Please design the top half of a toy quadcopter's body. It closes the craft and keeps four drives in place.

Datum: craft's centre, z up from the ground. The lower half ends at z = 87. Its rim is 72 mm wide and 85 mm long at the waist. Four diagonal arms narrow to 19 mm and end in rounds of 13.5 mm radius about the rotor axes at x, y = ±82.5. Eight 1.7 × 5 screws come from below at (±61.5, ±61.5) and (±31, ±11). Their posts in the lower half have sockets, 3.8 mm across at the floor and 0.8 mm deep. At the nose, toward -y, the lower half's wall has its inner face at y = -41.9.

Each rotor's stem passes through: 3.6 mm there, and 4.3 mm from z = 100.5 up, over which the shell comes down. The bearing tube round it ends at z = 93 and must not lift; a rotor pulls 0.56 N. An 8.5 mm motor stands 12.8 mm inboard, up to z = 98, and needs air. Blades pass as low as z = 109 over the arms. Guard tongues, 12 × 3.3 mm, enter each arm's end on the rim. A door pin, 2 mm, reaches z = 89 at (-17.5, 42.8).

100,000 a year, tools without slides.

The shell has to be light, survive knocks and leave a straight-opening mould. ABS at 0.9 mm does that, with the skin leaning inward from the seam and every boss and rib drafted.

The skin arches to 22.6 mm above the seam at the crown and falls to 8 mm at the rotors. The motors are taller than that, so each gets a round cap, 13.3 mm across at its foot and ending at z = 102. Four ribs inside it stop 0.3 mm above the can, and four slots let air past the brushes.

A ring round each 5 mm stem hole comes down to z = 93.1, just 0.1 mm over the bearing tube, and so holds it down against lift.

The eight screw bosses reach 0.8 mm below the seam and enter the lower half, which locates the two shells. A lip does the same at the nose. The guard slots are 12.5 mm wide at the seam and open downward, so they need no slide.

The model, in FreeCAD:

```python
"""Upper shell."""

import math
import FreeCAD as App
import Part
from FreeCAD import Vector

SPACING = 165
ROTOR = SPACING / math.sqrt(2)
SEAM = 87
WALL = 0.9
DRAFT = 0.6  # on bosses, ribs and cores
SHUT_OFF = 3  # where steel meets steel in the moulds
POD_R = 13.5
ARM_RIM = [(70, 10.4), (84, 9.4), (100, 10.3), (110, 12.5), (ROTOR, POD_R)]
NOSE_RIM = [(30, 30), (41.3, 18.7), (56, 12.3), *ARM_RIM]
FLANK_RIM = [(25.5, 25.5), (40, 15.9), (56, 11.9), *ARM_RIM]
RIDGE = {1: [(0, 22.6), (16, 22.1), (34, 20.2), (53, 17.4), (71, 14.6), (90, 11.2), (104, 8.8), (ROTOR, 8)],
         -1: [(0, 19.5), (30, 17.3), (45, 14.4), (58, 12), (70, 10.2), (90, 8.2), (100, 7.9), (ROTOR, 6)]}
FULLNESS = {1: [(0, 2), (50, 2), (85, 2.2), (102, 3), (ROTOR, 4.4)],  # 2 is an ellipse, 4 nearly square
            -1: [(0, 2.2), (60, 2.2), (100, 2.3), (ROTOR, 2.9)]}
LEAN = 0.04  # the skin's draft at the seam, as a share of its width
PILOT = 1.4
BOSS = 3.6
SPIGOT = 0.8  # the upper shell's bosses enter the lower's
ARM_SCREW = 87
BODY_SCREW = (31, 11)
CAP_D, CAP_TOP, CAP_IN = 13.3, 102, 13.5
CAP_SLOT, CAP_SLOT_Z = 1.5, 97.5
GUARD_SLOT = (12.5, 3.6)
RIB_AT = 77
MOTOR_L = 20
MOTOR_Z = 78
COLLAR_Z = 93.2
SLEEVE_D = 4.3
BOX_TOP = (17, 22.2, 38, 42.7, 42.8, 42.7)  # sizes of the lower half at its rim; only the fourth is used here: how far its nose wall's outside lies toward -y
HINGE_X = -17.5
HINGE_Y = 42.8
PIN_D = 2
LUG_D = 4.4
STAGES = [(1, -1), (-1, -1), (-1, 1), (1, 1)]  # the signs of x and y in the four corners


def lean(length, degrees=DRAFT):
    return abs(length) * math.tan(math.radians(degrees))


def stud(d, z0, z1, x=0, y=0, draft=DRAFT):
    """A round that is d across at z0 and narrows toward z1; a negative draft widens it."""
    return Part.makeCone(d / 2, d / 2 - lean(z1 - z0, draft), abs(z1 - z0), Vector(x, y, z0), Vector(0, 0, z1 - z0))


def oblong(x0, x1, y0, y1, z, grow=0):
    x0, x1, y0, y1 = x0 - grow, x1 + grow, y0 - grow, y1 + grow
    return Part.makePolygon([Vector(x0, y0, z), Vector(x1, y0, z), Vector(x1, y1, z), Vector(x0, y1, z), Vector(x0, y0, z)])


def slab(x0, x1, y0, y1, z0, z1, draft=DRAFT):
    """A block of that plan at z0, which narrows toward z1; a negative draft widens it."""
    return Part.makeLoft([oblong(x0, x1, y0, y1, z0), oblong(x0, x1, y0, y1, z1, -lean(z1 - z0, draft))], True, True)


def four(x, y):
    return [(x * a, y * b) for a, b in STAGES]


def polar(shape, radius=0, start=45):
    """Four copies of a shape, moved out by that radius and turned about the z axis."""
    moved = shape.translated(Vector(radius, 0, 0))
    return [moved.rotated(Vector(0, 0, 0), Vector(0, 0, 1), start + 90 * k) for k in range(4)]


SHELL_SCREWS = [*four(ARM_SCREW / math.sqrt(2), ARM_SCREW / math.sqrt(2)), *four(*BODY_SCREW)]


def curve(points, slope=0):
    """A size along a smooth line through a table's points; it starts at that slope and ends level."""
    line = Part.BSplineCurve()
    line.interpolate(Points=[Vector(x, y, 0) for x, y in points],
                     InitialTangent=Vector(1, slope, 0).normalize(), FinalTangent=Vector(1, 0, 0))
    fine = [(p.x, p.y) for p in line.discretize(Number=801)]

    def size(x):
        if x >= fine[-1][0] - 1e-6:
            return points[-1][1]
        low, high = 0, len(fine) - 1
        while high - low > 1:
            middle = (low + high) // 2
            low, high = (middle, high) if fine[middle][0] <= x else (low, middle)
        (ax, ay), (bx, by) = fine[low], fine[high]
        return ay + (by - ay) * (x - ax) / (bx - ax)
    return size


def spline(points, ways):
    """A cubic through the points at parameters 0, 1, 2 and so on, with the given derivatives at its ends."""
    last = len(points) - 1
    slopes = [ways[0]] + [Vector(0, 0, 0)] * (last - 1) + [ways[1]]
    for _ in range(40):
        for k in range(1, last):
            slopes[k] = ((points[k + 1] - points[k - 1]) * 3 - slopes[k - 1] - slopes[k + 1]) * 0.25
    poles = [points[0], points[0] + slopes[0] * (1 / 3)]
    poles += [points[k] * 2 - points[k + 1] + (slopes[k] * 2 + slopes[k + 1]) * (1 / 3) for k in range(1, last)]
    poles += [points[last] - slopes[last] * (1 / 3), points[last]]
    line = Part.BSplineCurve()
    line.buildFromPolesMultsKnots(poles, [4] + [1] * (last - 1) + [4], [float(k) for k in range(last + 1)], False, 3)
    return line.toShape()


def hull(half, inset=0):
    """The body above or below the seam: one arm lofted through arches from rim to rim, its pod's end revolved, and both mirrored. With inset, the room inside."""
    ridge, fullness = curve(RIDGE[half]), curve(FULLNESS[half])
    rims = {1: (NOSE_RIM[0][0], curve(NOSE_RIM, -1)), -1: (FLANK_RIM[0][0], curve(FLANK_RIM, -1))}
    root, step = (rims[1][0] + rims[-1][0]) / 2, 0.002
    turn = App.Rotation(Vector(0, 0, 1), 45)

    def skin(side, u, v):
        """u runs from the waist to the pod's axis, v from the ridge to the rim."""
        start, width = rims[side]
        foot, top = start + (ROTOR - start) * u, root + (ROTOR - root) * u - root * (1 - u) ** 3
        power, low, high = fullness(top), 0, 1.5
        for _ in range(40):
            reach = (low + high) / 2
            out, up = reach * math.sin(v * math.pi / 2), reach * math.cos(v * math.pi / 2)
            along = top + out * (foot - top)
            low, high = (reach, high) if abs(out * along / foot / (1 - LEAN * up)) ** power + abs(up) ** power < 1 else (low, reach)
        across = out * width(foot)
        return Vector(along, side * across, SEAM + half * up * ridge(math.hypot(along, across)))

    def down(side, u, v):
        return (skin(side, u, v + step) - skin(side, u, v - step)).normalize()

    def point(side, u, v):
        side = side if v else 1
        along = Vector(1, -side, 0) if u == 0 else Vector(1, 0, 0) if u == 1 else skin(side, u + step, v) - skin(side, u - step, v)
        normal = along.cross(down(side, u, v)).normalize() * (side * half) if u or v else Vector(0, 0, half)
        return skin(side, u, v) - Vector(normal.x, normal.y * (v > 0), normal.z * (v < 1)) * inset

    def half_arch(side, u):
        points = [point(side, u, k / 12) for k in range(13)]
        ways = [down(side, u, 0) * (points[1] - points[0]).Length, down(side, u, 1) * (points[-1] - points[-2]).Length]
        return spline([turn.multVec(p) for p in points], [turn.multVec(w) for w in ways])

    stations = [k / 32 - 0.85 * math.sin(k * math.pi / 16) / math.tau for k in range(32)] + [1]
    arm = Part.makeLoft([Part.Wire([half_arch(1, u), half_arch(-1, u)]) for u in stations], False, False, False, 8)
    pod = half_arch(-1, 1).revolve(turn.multVec(Vector(ROTOR, 0, 0)), Vector(0, 0, 1), 180)
    faces = [*arm.Faces, *pod.Faces]
    faces += [face.mirror(Vector(0, 0, 0), Vector(1, 0, 0)) for face in faces]
    faces += [face.mirror(Vector(0, 0, 0), Vector(0, 1, 0)) for face in faces]
    rim = [edge for face in faces for edge in face.Edges if all(abs(v.Z - SEAM) < 1e-4 for v in edge.Vertexes)]
    rim.sort(key=lambda edge: math.atan2(edge.CenterOfMass.y, edge.CenterOfMass.x))
    shell = Part.makeCompound([*faces, Part.Face(Part.Wire(rim))])
    shell.sewShape()
    solid = Part.makeSolid(shell)
    if not solid.isValid():
        fixer = Part.ShapeFix.Shape(solid)
        fixer.perform()
        solid = Part.makeSolid(fixer.shape())
    return solid


def motor_cap(inset=0):
    base = SEAM + 5 - inset
    cap = stud(CAP_D - 2 * inset + 2 * lean(inset, 2), base, CAP_TOP - inset, ROTOR - CAP_IN, draft=2)
    top = [edge for edge in cap.Edges if edge.CenterOfMass.z > CAP_TOP - inset - 0.1]
    return cap.makeFillet(0.3 if inset else 1, top)


def below(grow):
    """Blocks under the seam, larger by grow than the spigots and the lip that hang there."""
    blocks = [Part.makeCylinder(BOSS / 2 + grow, SPIGOT + grow, Vector(x, y, SEAM - SPIGOT - grow)) for x, y in SHELL_SCREWS]
    blocks.append(Part.makeBox(20 + 2 * grow, WALL + 2 * grow, 1.2 + grow,
                               Vector(-10 - grow, -BOX_TOP[3] + WALL + 0.2 - grow, SEAM - 1.2 - grow)))
    return blocks


def upper_forms():
    """The upper shell's skin and its room, both with what hangs below the seam, and the openings that core and cavity make."""
    skin = hull(1).fuse([
        *polar(motor_cap()),
        stud(LUG_D, SEAM, SEAM + 3.2, HINGE_X, HINGE_Y, 2),  # the door's upper lug
        *below(0.1),
    ])

    fittings = [stud(BOSS, SEAM - SPIGOT, SEAM + 22, x, y, -DRAFT).cut(stud(PILOT, SEAM - SPIGOT, SEAM + 22, x, y))
                for x, y in SHELL_SCREWS]
    fittings += polar(slab(RIB_AT - 0.4, RIB_AT + 0.4, -12, 12, SEAM + 8, SEAM + 16, -DRAFT))
    # a ring over the bearing tube holds it down against the rotor's lift
    fittings += polar(stud(SLEEVE_D + 2.5, COLLAR_Z - 0.1, SEAM + 9, draft=-DRAFT), ROTOR)
    # ribs keep the motor in its seat
    for rib in polar(slab(3, CAP_D / 2, -0.45, 0.45, MOTOR_Z + MOTOR_L + 0.3, CAP_TOP, -DRAFT)):
        fittings += polar(rib, ROTOR - CAP_IN)
    fittings.append(slab(-10, 10, -BOX_TOP[3] + WALL + 0.2, -BOX_TOP[3] + 2 * WALL + 0.2, SEAM - 1.2, SEAM + 12, -DRAFT))  # a lip locates the nose
    fittings.append(stud(LUG_D - 0.3, SEAM, SEAM + 12, HINGE_X, HINGE_Y, -DRAFT))

    room = hull(1, WALL).fuse([*polar(motor_cap(WALL)), *below(0.2)]).cut(fittings)

    slots = polar(slab(9, 15, -GUARD_SLOT[0] / 2, GUARD_SLOT[0] / 2, SEAM, SEAM + GUARD_SLOT[1], SHUT_OFF), ROTOR)
    slots.append(stud(PIN_D + 0.3, SEAM, SEAM + 2.3, HINGE_X, HINGE_Y))

    holes = polar(stud(SLEEVE_D + 0.7, SEAM + 5.8, SEAM + 9, draft=-SHUT_OFF), ROTOR)
    # slots cool the motor's brushes
    for slot in polar(slab(4.6, 7.2, -CAP_SLOT / 2, CAP_SLOT / 2, CAP_SLOT_Z, CAP_TOP + 0.5, -SHUT_OFF), start=0):
        holes += polar(slot, ROTOR - CAP_IN)
    return skin, room, slots, holes


skin, room, slots, holes = upper_forms()
shell = skin.cut(room)
shell = shell.cut([*slots, *holes])

result = shell.removeSplitter()
Part.show(result)
```
